In a 40 MVA transformer, each of the three core limbs has a regulating winding outside its two main windings. This part carries it.

- The regulating winding is one layer of 17 spaced turns, 1,232 mm inside, 1,264 outside and 1,000 high. It starts 225 above the lower end ring and must not shift up or down.
- The upper end ring lies 1,450 above the lower one. Both are 1,280 across. They press the whole stack of windings with 300 kN.
- Inside stand 16 upright sticks that keep an oil duct open; they measure 1,219 across their outer faces.
- A lead support with a hollow of 1,264 diameter is held against the outside, from 1,305 to 1,345 above the lower ring.
- The next winding inward is at 115 kV.
- It is dried under vacuum, then works in mineral oil up to 100 C.
- 180 a year.

The winding is 1,000 mm high in a space of 1,450, so the part must fill 225 at each end as well as carry the turns.

It is pressboard wound on a mandrel. That gives a tube of this size without a joint, and the same board, wound on further at the ends, makes the collars. Pressboard also insulates, takes up oil and stands the drying.

The bore is 1,220, which slips over the sticks with 1 mm to spare. Between the collars the wall is 6 mm, and its outside is the winding's 1,232 seat.

Each collar is 225 high and 1,264 across, flush with the winding. The two stop the turns from moving along the limb, and the upper one is also the seat for the lead support.

The pressing force is shared with the other windings. Even if this wall took it all, 300,000 / (π x 1,226 x 6) is only 13 N/mm².

The model, in CadQuery:

```python
"""Outer cylinder."""

import cadquery as cq

COIL_H = 1450
CYLINDER_T = 6
TAP_COIL_INNER = 1232
TAP_COIL_OUTER = 1264
TAP_COIL_H = 1000
OUTER_BORE = TAP_COIL_INNER - 2 * CYLINDER_T
TAP_COIL_UP = (COIL_H - TAP_COIL_H) / 2


def make_outer_cylinder():
    """The regulating winding is wound between its two collars."""
    body = cq.Workplane("XY").circle(TAP_COIL_INNER / 2).extrude(COIL_H)
    for z in (0, COIL_H - TAP_COIL_UP):
        collar = cq.Workplane("XY", origin=(0, 0, z)).circle(TAP_COIL_OUTER / 2).extrude(TAP_COIL_UP)
        body = body.union(collar)
    bore = cq.Workplane("XY").circle(OUTER_BORE / 2).extrude(COIL_H)
    return body.cut(bore)


result = make_outer_cylinder()
```
